Design the link between elbow and wrist of a robot arm, 60 a year.

Measure from the elbow's shoulder, against which the link seats. The wrist's shoulder faces it at 259.5 mm. From each shoulder a round aluminium plug, 70.3 mm across and 24 mm long, points into the link. Each plug has two 5 mm cross holes on opposite sides, 8 mm from its shoulder; they set the wrist's axis parallel to the elbow's. The elbow casting is 76 mm across at its shoulder, and the link should run on from it without a step.

A 4 mm cable passes inside. Straps hold another cable to the outside. Worst loads are 40 N m of bending and 13 N m of twist; sag counts, since it moves the hand. Expect drips and brushing twigs.

Stiffness per gram is wanted, and the ends are round: a drawn tube of 6061-T6, 76 mm outside to meet the elbow, with a 3 mm wall. If the full 40 N m acted along its whole length it would sag 0.04 mm. Stress at the bored ends is about 4 MPa.

Drawn tube is not round enough for a bond, so both ends are bored to 70.5 mm, 25 mm deep. That leaves a 0.1 mm film of epoxy round each plug, and 1 mm beyond its tip so that the shoulders close first. The bore's mouth is chamfered to let the plug in without scraping off the glue.

Two 5 mm holes at each end, 8 mm from the face, take dowels through tube and plug. They set the angle while the epoxy cures, and back it up afterwards. Holes at both ends are drilled in one jig, since any twist between them would tilt the wrist. The outside is powder coated.

The part in CadQuery (millimetres):

```python
"""Forearm tube, along Z. z = 0 is the elbow joint's axis: the elbow's shoulder lies at z = 84, and the wrist's at z = 343.5."""

import cadquery as cq

FOREARM = 395
TUBE_BORED = 0.5
TUBE_PIN_Z = 8
FORE_D = 76
ARM_WALL = 3
BOND_L = 24
ELBOW_END = 84
SMALL_SIDE = 42
SMALL_DEPTH = 10
KEY_PIN = (5, 10)
SOCKET_END = SMALL_DEPTH - 0.5
FORE_TUBE = (ELBOW_END, FOREARM - SMALL_SIDE - SOCKET_END)


def tube_pins(d, *heights):
    """Two dowels through each bond set the next axis, and back up the epoxy."""
    return (
        cq.Workplane("YZ")
        .pushPoints([(0, z) for z in heights])
        .circle(KEY_PIN[0] / 2)
        .extrude(d / 2 + 1, both=True)
    )


def arm_tube(d, start, end):
    """Both ends are bored for their plugs"""
    bore, deep = d - 2 * ARM_WALL, BOND_L + 1
    seat = bore + TUBE_BORED
    chamfer = 0.5
    tube = (
        cq.Workplane("XZ")
        .polyline([
            (seat / 2 + chamfer, start),
            (d / 2, start),
            (d / 2, end),
            (seat / 2 + chamfer, end),
            (seat / 2, end - chamfer),
            (seat / 2, end - deep),
            (bore / 2, end - deep),
            (bore / 2, start + deep),
            (seat / 2, start + deep),
            (seat / 2, start + chamfer),
        ])
        .close()
        .revolve(360, (0, 0), (0, 1))
    )
    return tube.cut(tube_pins(d, start + TUBE_PIN_Z, end - TUBE_PIN_Z))


result = arm_tube(FORE_D, *FORE_TUBE)
```
